This upright crankshaft carries a shaker platform round a 25.4 mm circle at up to 400 rpm, non-stop for three years. Heights are from the underside of the lowest bearing.

Main axis: 6205 bearings (25 x 52 x 15, inner ring 33.6 across) at 0 to 15 and 115 to 130, with a spacer tube (25.4 bore, 31.75 outside) between their inner rings; below them an M25 x 1.5 nut, 9 high; a loose spacer at 130 to 141; a pulley of 32 bore at 141 to 188, with a 10 x 8 x 32 key centred at 166 on the crank's side.

Crank axis: 6205s at 199 to 214 and 260 to 275, with a like tube between their inner rings, in a housing that starts at 199, held down by an E-clip (groove 19 x 1.85). A blind pocket above ends at 282.9.

The platform pulls outward with 580 N at height 317, and the pulley's counterweight opposes it with 440 N at 169. Power is 150 W. Yearly need: 400.

A 25.4 mm circle needs a throw of 12.7 mm. The shaft is one piece of 42CrMo4, turned on two centres, with a milled keyway and ground journals.

Bending is greatest just above the main bearings: 580 × 187 − 440 × 39 = 91,000 N mm. On 25 mm that gives 32 × 91,000 / (π × 25³) = 59 MPa, which leaves the alloy steel ample margin for the steps. The pull turns with the shaft, so the inner rings can be a sliding fit, and the journals are 24.99 mm.

The 32 mm pulley seat starts 1 mm inside the pulley. The nut therefore clamps rings, tube, spacer and pulley against the collar, not against the step. The collar is 56 mm across, just enough to carry the crank's 30 mm shoulder (12.7 + 15 = 27.7 mm from the axis). That shoulder touches only the inner ring and holds the housing 3 mm off the collar. The top ends 1.5 mm below the pocket's roof.

CAD program (OpenSCAD, mm):

```openscad
// Eccentric shaft. The underside of the lowest bearing is at z = 177, so heights from there are z - 177.

$fn = 96;

DECK_T = 7.94;
FLOOR_Z = 400;
THROW = 12.7;
BEARING = [25, 52, 15, 33.6];  // 6205: bore, outside, width, inner ring
JOURNAL_D = BEARING[0] - 0.01;
LEAD_IN = 1;
BRACKET_RISE = 22;
ANCHOR_PAD = [30, 36, DECK_T];
ANCHOR_Z = FLOOR_Z + ANCHOR_PAD[2];
LEAF_Z = ANCHOR_Z + BRACKET_RISE;
UPPER_Z = [376, LEAF_Z + BRACKET_RISE];
SEAT_D = 32;
SEAT_Z = 319;
COLLAR_D = 56;
COLLAR_Z = [365, 373];
SHOULDER_D = 30;
SHAFT_Z = [165, UPPER_Z[1] + 6.5];
E_RING = [19, 1.85];
KEY = [32, 10, 8];
KEY_Z = 343;
KEY_DEPTHS = [5, 3.3];
eps = 0.01;

// Corners of a stepped section, from [diameter, from, to] steps.
function lathed(steps) = [for (s = steps) for (z = [s[1], s[2]]) [s[0] / 2, z]];

module turned(profile) {
    rotate_extrude() polygon(profile);
}

module slot(length, width) {
    hull()
        for (y = [-1, 1])
            translate([0, y * (length - width) / 2]) circle(d = width);
}

module lower_shaft() {
    turned(concat(
        [[0, SHAFT_Z[0]], [JOURNAL_D / 2 - LEAD_IN, SHAFT_Z[0]]],
        lathed([
            [JOURNAL_D, SHAFT_Z[0] + LEAD_IN, SEAT_Z],
            [SEAT_D, SEAT_Z, COLLAR_Z[0]],
            [COLLAR_D, COLLAR_Z[0], COLLAR_Z[1]]
        ]),
        [[0, COLLAR_Z[1]]]
    ));
}

module upper_shaft() {
    turned(concat(
        [[0, COLLAR_Z[1] - eps]],
        lathed([
            [SHOULDER_D, COLLAR_Z[1] - eps, UPPER_Z[0]],
            [JOURNAL_D, UPPER_Z[0], UPPER_Z[1]],
            [E_RING[0], UPPER_Z[1], UPPER_Z[1] + E_RING[1]],
            [JOURNAL_D, UPPER_Z[1] + E_RING[1], SHAFT_Z[1] - LEAD_IN]
        ]),
        [[JOURNAL_D / 2 - LEAD_IN, SHAFT_Z[1]], [0, SHAFT_Z[1]]]
    ));
}

difference() {
    union() {
        lower_shaft();
        translate([THROW, 0, 0]) upper_shaft();
    }
    // DIN 6885 keyway
    translate([SEAT_D / 2 - KEY_DEPTHS[0], 0, KEY_Z])
        rotate([90, 0, 90])
            linear_extrude(KEY_DEPTHS[0] + eps) slot(KEY[0], KEY[1]);
}
```
